Fixed on the end of a 17 mm shaft, this part turns a wrist drive through a right angle at up to 40 N m and 1,600 rpm. Its mate has 17 teeth of module 3 at 20° and runs at the same speed. From the crossing of their axes, the shaft ends at 15 mm, has a circlip groove at 18.4 mm and a keyway for a 5 × 5 × 20 mm key centred at 32 mm; the inner ring of a 17 × 40 × 12 mm bearing begins at 46 mm and has to be held from this side. A larger gear turns round it at another speed, with a 40 mm bore that opens at 35.5 mm. Grease surrounds it, and 200 a year are wanted.

The teeth are the loaded place. With a 10 mm face the mean radius is 22 mm, so 40 N m gives 1.8 kN and about 210 MPa at the root. That calls for case-hardened 16MnCr5. The teeth are stubby, with a 0.8 addendum.

- The hub is 34 mm across, which leaves 3 mm all round inside the larger gear's bore. It also leaves 6 mm of metal over the keyway.
- For the last 2 mm the hub narrows to 22 mm, so it touches only the bearing's inner ring. The keyway's corners break through this nose, which carries no torque. Between them the broach leaves a skin only 0.2 mm thick over the slot, which would harden right through and could break off into the grease. So before hardening the slot is milled open, 5 mm wide, along the whole 2 mm of the nose.
- The front face is at 18.4 mm, where the circlip holds it.
- The 17 mm bore is ground for a light press; the gear goes on warm.

It is turned and broached, the teeth are milled, and the bore is ground after hardening.

The model, in build123d:

```python
"""Small bevel gear."""

import math
from dataclasses import dataclass
from types import SimpleNamespace as Sizes
from build123d import *

X = Vector(1, 0, 0)
Z = Vector(0, 0, 1)
LEAD_IN = 0.8  # chamfer at the mouth of a seat
TIGHT = 0.012  # interference of a pressed seat, k5 or M6
STOCK = 4  # on cast faces that are machined
CENTRE_HOLE = 3.5  # depth of the 60 degree cone


def facing(way, x=0, y=0, z=0):
    """The plane through a point that looks along an axis."""
    return Plane((x, y, z), x_dir=Z if abs(way.X) > 0.5 else X, z_dir=way)


def polar(radius, angle):
    return radius * math.cos(math.radians(angle)), radius * math.sin(math.radians(angle))


def turned(outline, plane=Plane.XY):
    """The outline (radius, z) revolved about the plane's normal."""
    with BuildPart() as part:
        with BuildSketch(Plane(plane.origin, x_dir=plane.x_dir, z_dir=-plane.y_dir)):
            Polygon(*outline, align=None)
        revolve(axis=Axis(plane.origin, plane.z_dir))
    return part.part


def stepped(start, *steps, edge=0.5):
    """The outline (radius, z) of steps (diameter, end) with both ends chamfered; a bore takes a negative edge."""
    points, z = [], start
    for d, end in steps:
        points += [(d / 2, z), (d / 2, end)]
        z = end
    (first, _), (last, _) = points[0], points[-1]
    return [(first - edge, start), (first, start + abs(edge)), *points[1:-1], (last, z - abs(edge)), (last - edge, z)] if edge else points


def round_piece(outside, inside=None):
    return turned([*outside, *(inside or [(0, outside[0][1]), (0, outside[-1][1])])[::-1]])


@dataclass
class Flat:
    """A face, pocket or keyway with round corners, cut from top down to depth under the plane."""

    plane: Plane
    length: float
    width: float
    depth: float = 0
    corner: float = 11
    top: float = STOCK + 1

    def cutters(self):
        with BuildPart() as tool:
            with BuildSketch(self.plane.offset(-self.depth)):
                if 2 * self.corner < self.width:
                    RectangleRounded(self.length, self.width, self.corner)
                else:
                    SlotOverall(self.length, self.width)
            extrude(amount=self.depth + self.top)
        return [tool.part]


KEYS = {17: Sizes(width=5, height=5, length=20, depth=3, hub=2.3), 30: Sizes(width=8, height=5, length=20, depth=3.1, hub=2), 50: Sizes(width=14, height=6, length=25, depth=4, hub=2.1)}
CIRCLIPS = {17: Sizes(thickness=1, groove=16.2, slot=1.1, lug=3.8, back=2.3, hole=1.7), 30: Sizes(thickness=1.5, groove=28.6, slot=1.6, lug=5, back=3.5, hole=2),
            50: Sizes(thickness=2, groove=47, slot=2.15, lug=6.9, back=5.1, hole=2.5), 60: Sizes(thickness=2, groove=57, slot=2.15, lug=7.4, back=5.8, hole=2.5)}
ARMS = {1: Sizes(tip_r=124, out=16), -1: Sizes(tip_r=90, out=0)}
SPUR = Sizes(module=2.5, width=16, hub=8, backlash=0.1)
SMALL_BEVEL = Sizes(module=3, teeth=17, face=10, neck=25, out=ARMS[-1].out, hub=[(34, 44), (22, 46)], bore=[(17, 46)])
ADDENDUM, DEDENDUM, PRESSURE_ANGLE, BEVEL_BACKLASH = 0.8, 1.0, 20, 0.06
CARTRIDGE = Sizes(start=54, end=116, flange=14, shim=0.5)
SHAFT_D = 17
SHOULDER_D = 22
GEAR_END = CARTRIDGE.end + SPUR.hub + SPUR.width
SHAFT_END = GEAR_END + 4
GEAR_KEY_AT = CARTRIDGE.end + 11


def keyway(d, z):
    """A closed keyway on the +x side of a shaft along Z."""
    return Flat(facing(X, d / 2, 0, z), KEYS[d].length, KEYS[d].width, KEYS[d].depth, KEYS[d].width / 2, 1)


def circlip_groove(d, z):
    return round_piece(stepped(z, (d + 2, z + CIRCLIPS[d].slot), edge=0), stepped(z, (CIRCLIPS[d].groove, z + CIRCLIPS[d].slot), edge=0))


def centre_hole(z, way):
    return turned([(0, z), (CENTRE_HOLE * math.tan(math.radians(30)), z), (0, z + way * CENTRE_HOLE)])


def hub_keyway(d, start, end, key=None):
    key = key or KEYS[round(d)]
    with BuildPart() as slot:
        with Locations((0, 0, start)):
            Box(d / 2 + key.hub, key.width, end - start, align=(Align.MIN, Align.CENTER, Align.MIN))
    return slot.part


def half_gap(module, teeth, radius, backlash):
    """Half the angle, in radians, of the gap between two involute teeth at a radius. The gap is wider than the tooth by the backlash of the mesh."""
    pitch, pressure = module * teeth / 2, math.radians(PRESSURE_ANGLE)
    involute = lambda a: math.tan(a) - a
    return math.pi / 2 / teeth + backlash / 4 / pitch - involute(pressure) + involute(math.acos(min(pitch * math.cos(pressure) / radius, 1)))


def back_cone(size, height):
    """The point (radius, z) of a mitre gear's back cone at a height over the pitch line."""
    pitch = size.module * size.teeth / 2
    return pitch + height / math.sqrt(2), pitch - height / math.sqrt(2)


def bevel_flank(size):
    """One flank of the gap on +x, at the back cone, from root to tip."""
    teeth = size.teeth * math.sqrt(2)
    pitch, points = size.module * teeth / 2, []
    for h in (-DEDENDUM, -0.55, -0.2, 0.15, 0.5, ADDENDUM + 0.25):
        along, across = polar(pitch + h * size.module, math.degrees(half_gap(size.module, teeth, pitch + h * size.module, BEVEL_BACKLASH)))
        r, z = back_cone(size, along - pitch)
        points.append(Vector(r, across, z))
    return points


def bevel_outline(size, bored=False):
    """Outside and inside of a mitre gear's blank: with a hub and a bore, or on its own shaft."""
    front = round(back_cone(size, 0)[1] - size.face / math.sqrt(2), 1)
    tip, back = back_cone(size, ADDENDUM * size.module), back_cone(size, -DEDENDUM * size.module - 1)
    steps = size.hub if bored else [(size.neck, CARTRIDGE.start - 2), (SHOULDER_D, CARTRIDGE.start), (SHAFT_D + TIGHT, CARTRIDGE.end + size.out - 0.5), (SHAFT_D - TIGHT, SHAFT_END + size.out)]
    outside = [(tip[0] * front / tip[1], front), tip, back, (steps[0][0] / 2, back[1]), *stepped(back[1], *steps, edge=LEAD_IN)[2:]]
    return outside, stepped(front, *size.bore, edge=-0.5) if bored else None


size = SMALL_BEVEL
bored = True

flank = bevel_flank(size)
gap = [*flank, *(Vector(p.X, -p.Y, p.Z) for p in flank[::-1])]
cutter = Solid.make_loft([Wire.make_polygon([p * scale for p in gap]) for scale in (0.6, 1.1)], ruled=True)
with BuildPart() as gear:
    add(round_piece(*bevel_outline(size, bored)))
    with PolarLocations(0, size.teeth, 180 / size.teeth):
        add(cutter, mode=Mode.SUBTRACT)
    if bored:
        add(hub_keyway(size.bore[-1][0], 0, size.bore[-1][1]), mode=Mode.SUBTRACT)
        (_, nose_start), (nose_d, nose_end) = size.hub
        add(hub_keyway(nose_d, nose_start, nose_end, Sizes(width=KEYS[SHAFT_D].width, hub=1)), mode=Mode.SUBTRACT)  # opens the slot through the nose, where a thin skin would be left
    else:
        add([circlip_groove(SHAFT_D, GEAR_END + size.out), centre_hole(SHAFT_END + size.out, -1), *keyway(SHAFT_D, GEAR_KEY_AT + size.out).cutters()], mode=Mode.SUBTRACT)

result = gear.part
```
